This plate carries the servo of a small classroom gripper and bolts it to a robot arm. Datum: the idle jaw's pivot; +x points to the jaws, +y to the servo.

- Two M3 posts below, at (0, 0) and (0, 51.5). The idle jaw's upper pivot stands on the plate and screws through it into the first post.
- Servo, pushed up from below: shaft at (0, 30.4); body 12.2 mm in x by 22.8 mm in y, centred at (0, 25). Its ears span 32.4 mm and stay under the plate, with M2 screws at y = 11 and 39.
- Arm: M3 screws at (-20.5, 5.75) and (-20.5, 45.75). A third, at (-20.5, 25.75), varies by 3 mm either way in y.
- At this level a finger swings about the servo shaft, from +x to 66.5° toward +y. Its square inner end is 8 mm wide and 27 mm from the shaft.
- Load: 5 N, along the shaft, 79 mm ahead of the pivots.
- Pupils should see the mechanism. 2,000 a year, without tooling cost.

Clear acrylic keeps the gripper's works in view, and laser cutting places every hole in one setting without a tool.

The window is 23.3 × 12.6 mm. The servo body passes with about half a millimetre to spare, while 4.5 mm of each ear still bears on the plate. Its corners are rounded to 0.4 mm, since acrylic cracks from sharp ones. The ear screws get 2.2 mm holes.

The plate is 62 mm across, which leaves 3.6 mm of material outside each post hole. It runs from 8.5 mm ahead of the pivots to 25 mm behind. Its 3 mm corner radius clears the swinging finger by 0.4 mm at full opening. A slot of 3.3 × 10 mm takes the varying arm screw.

Thickness is 2.5 mm. At the arm screws the load gives 5 × 99.5 = 498 N mm on 45.4 mm of net width, or 11 MPa. Through the window and the holes beside it, 395 N mm gives 14 MPa.

The model, in CadQuery:

```python
"""Servo plate."""

import cadquery as cq

SHEET = 2.5
M3_HOLE = 3.3
M2_HOLE = 2.2
MODULE = 1.9
TEETH = 16
AXIS_GAP = MODULE * TEETH
POST_PITCH = 51.5
FRAME_LENGTH = 62.0
FRAME_WIDTH = 17.0
FLANGE_REACH = 25.0
FRAME_CORNER = 3.0
MOUNT_X = -20.5
MOUNT_SLOT = 10.0
MOUNT_PITCH = 40.0  # two M3 holes beside the slot
WINDOW_LENGTH = 23.3
WINDOW_WIDTH = 12.6
WINDOW_CORNER = 0.4
SERVO_MIDDLE = -5.4
EAR_PITCH = 28.0


def frame_profile(rear):
    """The plate's outline from x = -rear to its front edge, with the holes for both posts."""
    return (
        cq.Sketch()
        .push([((FRAME_WIDTH / 2 - rear) / 2, POST_PITCH / 2)])
        .rect(rear + FRAME_WIDTH / 2, FRAME_LENGTH)
        .reset()
        .vertices()
        .fillet(FRAME_CORNER)
        .reset()
        .push([(0, 0), (0, POST_PITCH)])
        .circle(M3_HOLE / 2, mode="s")
        .reset()
    )


part = cq.Workplane("XY").placeSketch(frame_profile(FLANGE_REACH)).extrude(SHEET)

# Window and ear holes of a 9 g micro servo
servo_y = AXIS_GAP + SERVO_MIDDLE
window = (
    cq.Workplane("XY")
    .center(0, servo_y)
    .rect(WINDOW_WIDTH, WINDOW_LENGTH)
    .extrude(SHEET)
    .edges("|Z")
    .fillet(WINDOW_CORNER)
)
ears = (
    cq.Workplane("XY")
    .pushPoints([(0, servo_y - EAR_PITCH / 2), (0, servo_y + EAR_PITCH / 2)])
    .circle(M2_HOLE / 2)
    .extrude(SHEET)
)

# The rear flange takes M3 screws into the arm
mount = (
    cq.Workplane("XY")
    .center(MOUNT_X, POST_PITCH / 2)
    .slot2D(MOUNT_SLOT, M3_HOLE, 90)
    .pushPoints([(0, -MOUNT_PITCH / 2), (0, MOUNT_PITCH / 2)])
    .circle(M3_HOLE / 2)
    .extrude(SHEET)
)

result = part.cut(window).cut(ears).cut(mount)
```
